This part carries the electronics at the front of a robot's column. Units weigh about 1.4 kg together and must be reachable from the front.

Datum: the front face of an upright post, 40 mm wide; u is sideways from its centreline, positive to the right as seen from the front, heights are from the floor.
- Post: slots at u = ±10, taking M5 slot nuts.
- Computer, M4: u = ±68, heights 898 and 1002.
- Router, M4: u = ±61, heights 637 and 693.
- Air sensors, M4: u = ±31, height 766.
- Circuit board, M3: u = ±60, heights 510 and 590.
- Round connector, 22.3 mm hole: u = -52, height 845.
- Energy chain, 18 mm wide: its fixed end lies on a plane facing inward at u = -78, centred 39 mm behind the datum, with M3 screws at heights 749 and 761.
- Lamp carriers turn on both sides, each sweeping 77 mm round an axis at u = ±162, 31 mm behind the datum.
- A mast of 98 mm radius slides behind; its axis is 125 mm behind the datum.
- Make 200 a year.

Everything bolts to one plane except the chain, which wants a plane at right angles. A channel gives both. I bend it from 2 mm aluminium 5052, which is light and takes clinch nuts, so computer, router, sensors and board are screwed on from the front with nothing to hold behind.

The turning carriers set the width. At 160 mm the channel's flanks stay 162 - 80 - 77 = 5 mm clear of them. One flank is 16 mm deep, enough to stiffen the sheet. The other is 52 mm deep, because it reaches back past the chain's 18 mm width, and its edge still stays about 10 mm from the mast. The chain's clinch nuts sit on this flank's outer side. M3 x 6 screws, through the 2 mm chain end and the 2 mm sheet, stand 2 mm out there, which leaves 5 - 2 = 3 mm to the carrier, so longer screws must not go in.

The tray runs from 470 to 1050 mm, which covers the lowest and highest units. Four M5 screws, 12 mm from its ends, hold it to the post's two slots.

The part in CadQuery (millimetres):

```python
"""Front tray."""

import cadquery as cq

CLEAR = {3: 3.4, 4: 4.5, 5: 5.5, 6: 6.6}
CLINCH = {3: 4.2, 4: 5.4}  # holes for self-clinching nuts
BUTTON_HOLE = 22.3
SNIFF_Z = 766
FRAME_R = 115
FRAME_PORTS = (-10, 10)
CHAIN_W = 18
CHAIN_Y = -86
CHAIN_FIXED_Z = 740
CHAIN_HOLES = (9, 21)
SHEET_T, PANEL_R, TRAY_HALF, TRAY_LIP = 2, FRAME_R + 10, 80, 16
FRONT_TRAY = (470, 1050)
TRAY_MARGIN = 12
COMPUTER, COMPUTER_Z = (124, 124, 44), 950
ROUTER, ROUTER_Z = (110, 76, 28), 665
SNIFFER, SNIFFER_AT = (50, 40, 22), (0, SNIFF_Z)
SOCKET_AT = (-52, 845)
EAR = 6  # from the case of a bought unit to its screws
DUCT_R = PANEL_R + SHEET_T
BOARD_EDGE = 5
MOTION_BOARD, MOTION_Z = (130, 90), 550


def square(x, y=None, at=(0, 0)):
    """Four points on a rectangle."""
    return [(at[0] + i * x / 2, at[1] + j * (y or x) / 2) for i in (-1, 1) for j in (-1, 1)]


CHAIN_X = SHEET_T - TRAY_HALF  # the chain's standing leg lies on the front tray's deep lip


def board_holes(size):
    return square(size[0] - 2 * BOARD_EDGE, size[1] - 2 * BOARD_EDGE)


def ears(size, at=(0, 0)):
    """The four screws of a bought unit."""
    return square(size[0] + 2 * EAR, size[1] - 20, at)


SNIFFER_SCREWS = [(SNIFFER_AT[0] + s * (SNIFFER[0] / 2 + EAR), SNIFFER_AT[1]) for s in (-1, 1)]
UNIT_SCREWS = ears(COMPUTER, (0, COMPUTER_Z)) + ears(ROUTER, (0, ROUTER_Z)) + SNIFFER_SCREWS
MOTION_SCREWS = [(u, z + MOTION_Z) for u, z in board_holes(MOTION_BOARD)]


def tray_screws(span):
    return [(u, z) for u in FRAME_PORTS for z in (span[0] + TRAY_MARGIN, span[1] - TRAY_MARGIN)]


def tray(span, holes, lip=TRAY_LIP):
    """A channel for electronics: its front face is z = 0, a sheet's thickness in front of the post; x is u and y the height."""
    inner = TRAY_HALF - SHEET_T
    part = (
        cq.Workplane("XZ", origin=(0, span[0], 0))
        .polyline([
            (TRAY_HALF, -TRAY_LIP), (TRAY_HALF, 0), (-TRAY_HALF, 0), (-TRAY_HALF, -lip),
            (-inner, -lip), (-inner, -SHEET_T), (inner, -SHEET_T), (inner, -TRAY_LIP),
        ])
        .close()
        .extrude(span[0] - span[1])
        # the bends, inside and outside
        .edges("|Y").edges(">>Z[-2]").fillet(SHEET_T)
        .edges("|Y").edges(">>Z").fillet(2 * SHEET_T)
    )
    for points, d in ((tray_screws(span), CLEAR[5]), *holes):
        part = part.copyWorkplane(cq.Workplane("XY")).pushPoints(points).hole(d, SHEET_T)
    return part


def make_front_tray():
    part = tray(
        FRONT_TRAY,
        [(UNIT_SCREWS, CLINCH[4]), (MOTION_SCREWS, CLINCH[3]), ([SOCKET_AT], BUTTON_HOLE)],
        DUCT_R + CHAIN_Y + CHAIN_W / 2 + 2,
    )
    chain_end = cq.Workplane("YZ", origin=(CHAIN_X, CHAIN_FIXED_Z, -DUCT_R - CHAIN_Y))
    return part.copyWorkplane(chain_end).pushPoints([(y, 0) for y in CHAIN_HOLES]).hole(CLINCH[3], SHEET_T)


result = make_front_tray()
```
